- Upper half of a drone's battery case, and the visible rear of its body; 50,000 a year.
- Datum: centre plane x = 0, front face of the pack y = 0, y forward, z = 0 on the base's rim; mm.
- Base: 54 wide, 104 long, its rear corners cut off. The joint stays closed for good.
- Outside: sides lean in by 2°; the top runs flush with the hood, from z 30 in front to 24 at the tail.
- Inside: two cells, 42 × 78, stacked to z 18.6, centred at y = −55.7.
- Contact socket: x ±14, y −8.5 to 0, up to z 5.9, open to the front.
- Latch: 19.4 × 11.4 at the front top edge, hollow with 1.2 walls, pressed down 1.6 to z 16.9. Its 3.8 stem at y = −6.2 runs down to z 11.9, inside a 6 mm spring of 2.5 to 3.5 N; a screw with a 6 mm collar in the stem's end keeps the latch from springing out. Its hook, 13 wide, reaches forward into the hood at z 21 to 24. It must not jam when pressed off centre.
- Folded arms rest on the sides.

As body and battery case in one, this piece must look good and take knocks, so it is moulded in PC-ABS with a 1.3 mm skin. The flat rim is welded to the base by ultrasound, which needs no screws.

The latch sits in a well at the front edge, with its floor at z 16.9. The floor is both the seat of the spring and the stop for the latch's travel. The well leaves 0.15 mm beside the latch.

Below the floor a sleeve, 5 mm long and 4.05 mm in bore, guides the stem. Alone it is too short to stop a wide latch from tipping. Two upright blades therefore rise 9 mm from the floor inside the hollow latch, close to its side walls, and keep it square when a finger presses one end.

A notch in the front rim leaves the contact socket open. Well, sleeve and blades all stand upright, so the mould opens without slides.

The part in CadQuery (millimetres):

```python
"""Pack cover. Here the pack's front face is at y = -17.8 and the base's rim at z = 33.1."""

import math
import cadquery as cq

SKIN = 1.3
FLANK_DRAFT = 2
RIB_DRAFT = 0.6
PLAY = 0.2
BOSS = 3.8
CUP = 6.4
Z_SEAM = 20
Z_DECK = 31.5
DECK_X = 27.6
TAIL_Y = -122
STEP_Y = -17.6
TAIL = [(13.3, TAIL_Y, 1), (DECK_X, -114.5, 6)]
PACK_CROWN = [(-124, 56.6, 17, 10.5), (-69, 60.8, 19.7, 10), (-14, 63.2, 22.4, 9.6)]
CROWN_RISE = 1.2
PLUG_X = 14
PLUG_Y = -25.3
Z_PACK_BOARD = 39
Z_PACK, PACK_Y = Z_DECK + 0.4, STEP_Y - 0.2
Z_PACK_FLOOR = Z_PACK + 1.2
LATCH_X = 9.7
LATCH_Y = -29.5
LATCH_STEM_Y = -24
LATCH_WALL = 1.2
GUIDE_X = (7.1, 8.3)
Z_GUIDE = 59
Z_WELL = 50
Z_SLEEVE = 45


def lean(height, angle):
    """How far a drafted wall of that height leans."""
    return abs(height) * math.tan(math.radians(angle))


def whole(half):
    return [*half, *[(-x, *rest) for x, *rest in reversed(half)]]


def rect(x0, x1, y0, y1, r=0):
    return [(x0, y0, r), (x1, y0, r), (x1, y1, r), (x0, y1, r)]


def outline(corners, inset, z):
    """The wire of a counterclockwise polygon with rounded corners, drawn in by inset."""
    points, bends = [cq.Vector(x, y, 0) for x, y, _ in corners], []
    for k, p in enumerate(points):
        a = (p - points[k - 1]).normalized()
        b = (points[(k + 1) % len(points)] - p).normalized()
        angle = math.atan2(a.cross(b).z, a.dot(b))
        p = p + cq.Vector(-a.y - b.y, a.x + b.x, 0) * (inset / (1 + a.dot(b)))
        if corners[k][2]:
            r = max(corners[k][2] - inset * math.copysign(1, angle), 0.3)
            run = r * math.tan(abs(angle) / 2)
            middle = p + (b - a).normalized() * (r / math.cos(angle / 2) - r)
            bends.append([p - a * run, middle, p + b * run])
        else:
            bends.append([p])
    start = bends[-1][-1]
    path = cq.Workplane("XY", origin=(0, 0, z)).moveTo(start.x, start.y)
    for bend in bends:
        path = path.lineTo(bend[0].x, bend[0].y)
        if len(bend) == 3:
            path = path.threePointArc((bend[1].x, bend[1].y), (bend[2].x, bend[2].y))
    return path.close().val()


def taper(corners, *levels):
    """A drafted extrusion of a plan through levels (z, inset)."""
    wires = [outline(corners, inset, z) for z, inset in levels]
    return cq.Workplane(obj=cq.Solid.makeLoft(wires, True))


def boss(d, tip, root):
    """A round feature on the latch's stem that has its diameter at the tip and widens to its root."""
    height = root - tip
    cone = cq.Solid.makeCone(d / 2, d / 2 + lean(height, RIB_DRAFT), height, cq.Vector(0, LATCH_STEM_Y, tip))
    return cq.Workplane(obj=cone)


def crown(rows, drop=0):
    """All that lies under a crowned top with a crease on each side, lowered by drop."""
    sections = [
        cq.Workplane("XZ", origin=(0, y, 0))
        .moveTo(-crease, top - CROWN_RISE)
        .threePointArc((0, top), (crease, top - CROWN_RISE))
        .lineTo(40, top - fall)
        .lineTo(40, 25)
        .lineTo(-40, 25)
        .lineTo(-40, top - fall)
        .close()
        .val()
        for y, top, crease, fall in rows
    ]
    return cq.Workplane(obj=cq.Solid.makeLoft(sections)).translate((0, 0, -drop))


def flank(z):
    """How far the sides have drawn in at that height, counted from Z_SEAM."""
    return lean(z - Z_SEAM, FLANK_DRAFT)


def pack_section(z, inset=0):
    """The pack's plan at that height: its sides lean in by 2 degrees, and its front stands nearly upright."""
    front = (DECK_X, PACK_Y + flank(z) - lean(z - Z_PACK, RIB_DRAFT), 1.5 + flank(Z_PACK))
    return outline(whole([*TAIL, front]), flank(z) + inset, z)


def pack_form(inset=0):
    body = cq.Solid.makeLoft([pack_section(Z_PACK_FLOOR, inset), pack_section(66, inset)], True)
    well = taper(
        rect(-LATCH_X - 0.15, LATCH_X + 0.15, LATCH_Y - 0.15, 0, 0.5),
        (Z_WELL - inset, -inset),
        (66, -inset - lean(66 - Z_WELL, RIB_DRAFT)),
    )
    return cq.Workplane(obj=body).intersect(crown(PACK_CROWN, inset)).cut(well)


socket_notch = taper(
    rect(-PLUG_X - PLAY, PLUG_X + PLAY, PLUG_Y - 1.2, 20),
    (Z_PACK - 1, -lean(Z_PACK_BOARD + 0.1 - (Z_PACK - 1), RIB_DRAFT)),
    (Z_PACK_BOARD + 0.1, 0),
)

# two blades inside the latch keep it from cocking
blade = taper(
    rect(*GUIDE_X, LATCH_Y + LATCH_WALL + 0.1, PACK_Y - 0.3 - LATCH_WALL - 0.1),
    (Z_WELL, 0),
    (Z_GUIDE - 0.5, lean(Z_GUIDE - Z_WELL, RIB_DRAFT)),
    (Z_GUIDE, 0.35),
)

result = (
    pack_form()
    .cut(pack_form(SKIN))
    .cut(socket_notch)
    .union(boss(CUP + 0.2, Z_SLEEVE, Z_WELL - 0.5))
    .cut(boss(BOSS + 0.25, Z_SLEEVE, Z_WELL))
    .union(blade)
    .union(blade.mirror("YZ"))
)
```
